- The soft gripping face of a robot thumb; it pinches small parts against the fingertips.
- Datum: the thumb's end joint axis, y toward the gripping side, z to the tip; mm.
- It sits on a metal shell. Under the pad the shell has a core 14.6 wide with bevelled front corners. The core's front lies at y 4.7 near z 12, 4.0 at z 23, 1.4 at z 32.5, and it ends at z 39.4.
- The pad's edge lies flush with the shell, which is 21 wide at z 13. On the flanks it reaches back to about y −11.
- The thumb ends at z 43.5.
- Force: 30 N at z 32 in normal use, 68 N at most.
- Oily parts, dust, frequent wiping. It wears, and is replaced.
- 200 a year.

Grip on oily parts asks for a soft, oil-resistant skin, so the pad is moulded NBR. It needs a mould, since sheet rubber cannot take this shape.

The pad is a cap. It covers the gripping side, both flanks and the tip's end, so the thumb can also pinch with its edge. Over the core's front the rubber is about 3 to 4 mm thick, enough to settle round a small part. On the flanks it is about 3 mm thick at the lower end. Wrapped round the core like this, it cannot be pushed off sideways, and an adhesive bond mainly keeps it from peeling. The seat is 0.03 mm larger than the core for the adhesive.

Four oval grooves, one inside the other, lie round z 30, where the thumb presses. They are 0.7 mm wide and 0.35 mm deep, give edges that hold, and wipe clean.

The part in build123d (millimetres):

```python
"""Thumb pad."""

import math
from bisect import bisect
from functools import cache
from itertools import accumulate
from build123d import *

FAR = 60  # a cut that goes right through
THUMB_TIP_LENGTH = 43.5
LARGE_R = 2.4
BACK_FULLNESS = 2.3
THUMB_ROWS = [(-11, 10, -16, -8.5, 3.6, 9), (3, 10.6, -16.4, -8.6, 3.6, 9), (13, 10.6, -16.6, -8.8, 3, 8.4), (23, 10.2, -16.6, -9, 1.4, 7.1),
              (32, 9.5, -16.6, -9.5, -1, 4.8), (38, 8.9, -16.5, -10, -3.4, 1.9)]
THUMB_CORE = [(4.2, 23, 30), (1.4, 32.5, 10), (-1.8, THUMB_TIP_LENGTH - 4.1)]
THUMB_CORE_FOOT, THUMB_CORE_HALF, THUMB_CORE_CHAMFER, THUMB_CORE_LEAN = 4.7, 7.3, 3.6, 22  # under the pad
THUMB_CORNER = 5
THUMB_APEX = -9.5
THUMB_PAD_EDGE, THUMB_PAD_GLUE = [(10, 12), (-10.6, 13.8, 3.5), (-12.2, 46), (10, 46)], 0.03
PRINT_RINGS, PRINT_Z, PRINT_STEP, PRINT_OVAL, PRINT_WIDTH, PRINT_DEPTH = 4, 30, 1.6, 1.7, 0.7, 0.35


def spot(axis, along, a, b):
    return Vector({"X": (along, a, b), "Y": (a, along, b), "Z": (a, b, along)}[axis])


def outline(axis, along, corners):
    """A closed sketch across an axis, from corners (a, b) or (a, b, radius)."""
    points, ends, edges = [spot(axis, along, *c[:2]) for c in corners], [], []
    for k, (corner, p) in enumerate(zip(corners, points)):
        back, on = (points[k - 1] - p).normalized(), (points[(k + 1) % len(points)] - p).normalized()
        r, half = corner[2] if len(corner) > 2 else 0, math.radians(back.get_angle(on)) / 2
        reach = r / math.tan(half)
        ends.append((p + back * reach, p + (back + on).normalized() * (r / math.sin(half) - r) if r else None, p + on * reach))
    for k, (start, middle, end) in enumerate(ends):
        if (start - ends[k - 1][2]).length > 1e-6:
            edges.append(Edge.make_line(ends[k - 1][2], start))
        if middle is not None:
            edges.append(Edge.make_three_point_arc(start, middle, end))
    return Face(Wire(edges))


def oblong(a0, a1, b0, b1, r=0):
    return [(a0, b0, r), (a1, b0, r), (a1, b1, r), (a0, b1, r)]


def prism(axis, start, end, corners):
    return Solid.extrude(outline(axis, start, corners), spot(axis, end - start, 0, 0))


def even(rows, count):
    """Rows at even steps, on curves that pass through the given ones and never overshoot them."""
    steps = [math.hypot(b[0] - a[0], max(abs(v - u) for u, v in zip(a[1:], b[1:]))) for a, b in zip(rows, rows[1:])]
    rates = [[(v - u) / h for u, v in zip(a, b)] for a, b, h in zip(rows, rows[1:], steps)]
    slopes = [rates[0], *([2 * p * q / (p + q) if p * q > 0 else 0 for p, q in zip(a, b)] for a, b in zip(rates, rates[1:])), rates[-1]]
    out = []
    for i in range(count):
        s, k = i * sum(steps) / (count - 1), 0
        while k < len(steps) - 1 and s > steps[k]:
            s, k = s - steps[k], k + 1
        t, h = s / steps[k], steps[k]
        out.append([(1 + 2 * t) * (1 - t) ** 2 * a + t * (1 - t) ** 2 * h * p + t * t * (3 - 2 * t) * b + t * t * (t - 1) * h * q
                    for a, b, p, q in zip(rows[k], rows[k + 1], slopes[k], slopes[k + 1])])
    return out


def full(value, fullness):
    return math.copysign(abs(value) ** (2 / fullness), value)


def spread(fine, count):
    """Points at even distances along a fine polyline."""
    run = [0, *accumulate(math.dist(a, b) for a, b in zip(fine, fine[1:]))]
    spots = [(bisect(run, s := run[-1] * k / count) - 1, s) for k in range(count)]
    return [Vector(*(u + (v - u) * (s - run[i]) / (run[i + 1] - run[i]) for u, v in zip(fine[i], fine[i + 1]))) for i, s in spots] + [Vector(*fine[-1])]


def digit_section(z, half, back, side0, side1, front, corner):
    """A rounded back, flat sides, and a flat gripping face with round corners."""
    arch = spread([(half * full(math.cos(t), BACK_FULLNESS), side0 + (back - side0) * full(math.sin(t), BACK_FULLNESS), z)
                   for t in (k * math.pi / 120 for k in range(1, 120))], 10)
    arch[0], arch[-1] = Vector(half, side0, z), Vector(-half, side0, z)
    step = (arch[1] - arch[0]).length
    edges = [Edge.make_spline(arch, [Vector(0, -step, 0), Vector(0, step, 0)], parameters=list(range(11)), scale=False)]
    turns = [[Vector(s * half, side1, z), Vector(s * half, side1 + 0.55 * (front - side1), z), Vector(s * (half - 0.45 * corner), front, z), Vector(s * (half - corner), front, z)] for s in (-1, 1)]
    return Wire([*edges, Edge.make_line(arch[-1], turns[0][0]), Edge.make_bezier(*turns[0]), Edge.make_line(turns[0][-1], turns[1][-1]),
                 Edge.make_bezier(*turns[1][::-1]), Edge.make_line(turns[1][0], arch[0])])


def digit(rows, corner, top=None, apex=0, inset=0):
    """A finger's or thumb's skin through its rows; with top it closes in a dome, which peaks at y = apex."""
    rows = [(z, half - inset, back + inset, side0, side1, front - inset, corner) for z, half, back, side0, side1, front in rows]
    if top:
        z, half, *ys, corner = rows[-1]
        rows += [(z + (top - inset - z) * (1 - f ** 2.4) ** (1 / 2.4), half * f, *(apex + (y - apex) * f for y in ys), corner * f) for f in (0.95, 0.87, 0.75, 0.6, 0.45, 0.3, 0.15)]
    return Solid.make_loft([digit_section(*row) for row in even(rows, 26 if top else 16)])


@cache
def thumb_skin(inset=0):
    return digit(THUMB_ROWS, THUMB_CORNER, THUMB_TIP_LENGTH, THUMB_APEX, inset)


def thumb_pad_room(more=0):
    """What the pad fills: a seat on each flank, and all that lies in front of the metal core."""
    half, edge = THUMB_CORE_HALF + more, THUMB_CORE_CHAMFER
    chin, heel, crown, brow = THUMB_PAD_EDGE
    foot = (THUMB_CORE_FOOT, chin[1] + (heel[1] - chin[1]) * (THUMB_CORE_FOOT - chin[0]) / (heel[0] - chin[0]), LARGE_R)
    top = (heel[0] + (crown[0] - heel[0]) * (THUMB_CORE[-1][1] - heel[1]) / (crown[1] - heel[1]), THUMB_CORE[-1][1], LARGE_R)
    field, front = (prism("X", -FAR, FAR, [(y + more, z + more, *r) for y, z, *r in corners]) for corners in (THUMB_PAD_EDGE, [chin, foot, *THUMB_CORE, top, crown, brow]))
    core = prism("Z", 0, FAR, oblong(-half, half, -FAR, FAR)) - front
    corners = [Pos(side * half, *THUMB_CORE[1][:2]) * Rot(THUMB_CORE_LEAN, 0, 0) * prism("Z", -FAR, FAR, [(0, -edge), (side * 3, -edge - 3), (side * 3, 9), (-side * (edge + 9), 9)]) for side in (-1, 1)]
    return field - (core - corners)


with BuildPart() as grooves:
    with BuildSketch(Plane.XZ.offset(-FAR)):
        with Locations((0, PRINT_Z)):
            for k in range(PRINT_RINGS, 0, -1):
                r = k * PRINT_STEP
                Ellipse(r, r * PRINT_OVAL)
                Ellipse(r - PRINT_WIDTH, r * PRINT_OVAL - PRINT_WIDTH, mode=Mode.SUBTRACT)
    extrude(amount=FAR + 6)
    add(thumb_skin(PRINT_DEPTH), mode=Mode.SUBTRACT)
with BuildPart() as rubber:
    add(thumb_skin())
    add(thumb_pad_room(THUMB_PAD_GLUE), mode=Mode.INTERSECT)
    add(grooves.part, mode=Mode.SUBTRACT)

result = rubber.part
```
